This is the fixed body of a small optical encoder that rides on a motor's tail, needed 20,000 times a year; heights start at its mounting face. That face is screwed to a 0.3 spring plate with M2.5 at (0, ±16), and the plate must be free to bend elsewhere; above it two bearings, 12 x 21 x 5, sit at 1.5 and 8.5 with a 2 mm spacer between their outer rings, and carry a glass disc 36 across at 15 to 16. A board 50 across lies at 18.5 on three M2 at radius 21.75 and 30, 150 and 270 degrees, its detector hanging 2.2 below at (15.5, 0), and a 3 mm lamp with a 4 mm lens must shine up at it through the disc, its two leads reaching the board at radius 21.75.

The lamp, disc and detector have to keep their places within hundredths, so bearings, optics and board all sit in one turned piece. 6061 bar cuts fast and needs no casting tool.

Both bearings share one seat of 21.03, which leaves a bond line of 0.015 all round and keeps them in line; a lip of 18 bore stops the lower one. Above them a room of 38 gives the disc 1 mm all round. The rim at 18.5 puts the detector 0.3 above the glass.

The lamp's hole and the lens pocket are drilled on one axis at radius 15.5. A slot below and a 4 mm hole at radius 21.75 take the leads out round the disc. The underside is relieved by 0.5 except for two pads 7 wide at the M2.5 screws, so the spring plate can bend.

CAD program (CadQuery, mm):

```python
"""Encoder base."""

import math
import cadquery as cq

PITCH = {2: 0.4, 2.5: 0.45, 3: 0.5, 4: 0.7, 5: 0.8}
ENCODER_BEARING = (12, 21, 5, 14.9)  # 6801
GLUE_LINE = 0.03
FLEX_SCREW_R = 16
FLEX_PAD = 7
BASE_D, BASE_H, BASE_LIP, BASE_LIP_D, BASE_ROOM_D, BASE_THREAD = 50, 18.5, 1.5, 18, 38, 6
RELIEF_W, RELIEF_DEPTH = 25, 0.5  # room for the spring plate to bend
BEARING_SPACER = (20.9, 18, 2)  # between the outer rings alone
BOARD_SCREW_R = 21.75
BOARD_SCREW_ANGLE = 30
TRACK_R = 15.5
LAMP_D = 3
LAMP_SLOT_W = 4
LAMP_SLOT_DEPTH = 3.5
LAMP_WAY = 4
LENS_D = 4
LENS_T = 1.5
ENCODER_BEARINGS = [BASE_LIP, BASE_LIP + ENCODER_BEARING[2] + BEARING_SPACER[2]]
BASE_FLOOR = ENCODER_BEARINGS[1] + ENCODER_BEARING[2]


def circle_of(radius, count, start=0):
    return [(radius * math.cos(a), radius * math.sin(a)) for a in (math.radians(start + 360 * k / count) for k in range(count))]


FLEX_SCREWS = [(0, FLEX_SCREW_R), (0, -FLEX_SCREW_R)]
BOARD_SCREWS = circle_of(BOARD_SCREW_R, 3, BOARD_SCREW_ANGLE)


def drilled_depth(d, thread):
    return thread + 2.5 * PITCH[d]


def tapped_hole(d, thread):
    """A blind tapped hole, from the origin along -z."""
    drilled = cq.Workplane("XY").circle((d - PITCH[d]) / 2).extrude(-drilled_depth(d, thread))
    return cq.Workplane("XY").circle(d / 2).extrude(-thread).union(drilled)


BASE_SEAT_R = (ENCODER_BEARING[1] + GLUE_LINE) / 2  # the outer rings are bonded, with the spacer between them
BASE_BORE = [(BASE_ROOM_D / 2, BASE_H), (BASE_ROOM_D / 2, BASE_FLOOR), (BASE_SEAT_R + 0.3, BASE_FLOOR), (BASE_SEAT_R, BASE_FLOOR - 0.3),
             (BASE_SEAT_R, BASE_LIP), (BASE_LIP_D / 2, BASE_LIP), (BASE_LIP_D / 2, 0)]

# only two pads touch the spring plate
relief = (
    cq.Workplane("XY")
    .circle(BASE_D / 2 + 1)
    .extrude(RELIEF_DEPTH)
    .cut(cq.Workplane("XY").rect(FLEX_PAD, BASE_D + 2).extrude(RELIEF_DEPTH))
    .union(cq.Workplane("XY").rect(BASE_D, RELIEF_W).extrude(RELIEF_DEPTH))
)
# round at the track, open into the lamp way at the other end
lamp_slot = (
    cq.Workplane("XY")
    .moveTo(TRACK_R, -LAMP_SLOT_W / 2)
    .lineTo(BOARD_SCREW_R, -LAMP_SLOT_W / 2)
    .lineTo(BOARD_SCREW_R, LAMP_SLOT_W / 2)
    .lineTo(TRACK_R, LAMP_SLOT_W / 2)
    .threePointArc((TRACK_R - LAMP_SLOT_W / 2, 0), (TRACK_R, -LAMP_SLOT_W / 2))
    .close()
    .extrude(LAMP_SLOT_DEPTH)
)
lamp_hole = cq.Workplane("XY").center(TRACK_R, 0).circle(LAMP_D / 2 + 0.05).extrude(BASE_FLOOR)
lens_seat = cq.Workplane("XY", origin=(TRACK_R, 0, BASE_FLOOR)).circle(LENS_D / 2 + 0.05).extrude(-LENS_T)
lamp_way = cq.Workplane("XY").center(BOARD_SCREW_R, 0).circle(LAMP_WAY / 2).extrude(BASE_H)

base = (
    cq.Workplane("XZ")
    .polyline([(BASE_D / 2, 0), (BASE_D / 2, BASE_H), *BASE_BORE])
    .close()
    .revolve(360, (0, 0, 0), (0, 1, 0))
    .cut(relief)
    .cut(lamp_way)
    .cut(lamp_slot)
    .cut(lamp_hole)
    .cut(lens_seat)
)
for x, y in FLEX_SCREWS:
    base = base.cut(tapped_hole(2.5, BASE_THREAD).rotate((0, 0, 0), (1, 0, 0), 180).translate((x, y, 0)))
for x, y in BOARD_SCREWS:
    base = base.cut(tapped_hole(2, BASE_THREAD).translate((x, y, BASE_H)))

result = base
```
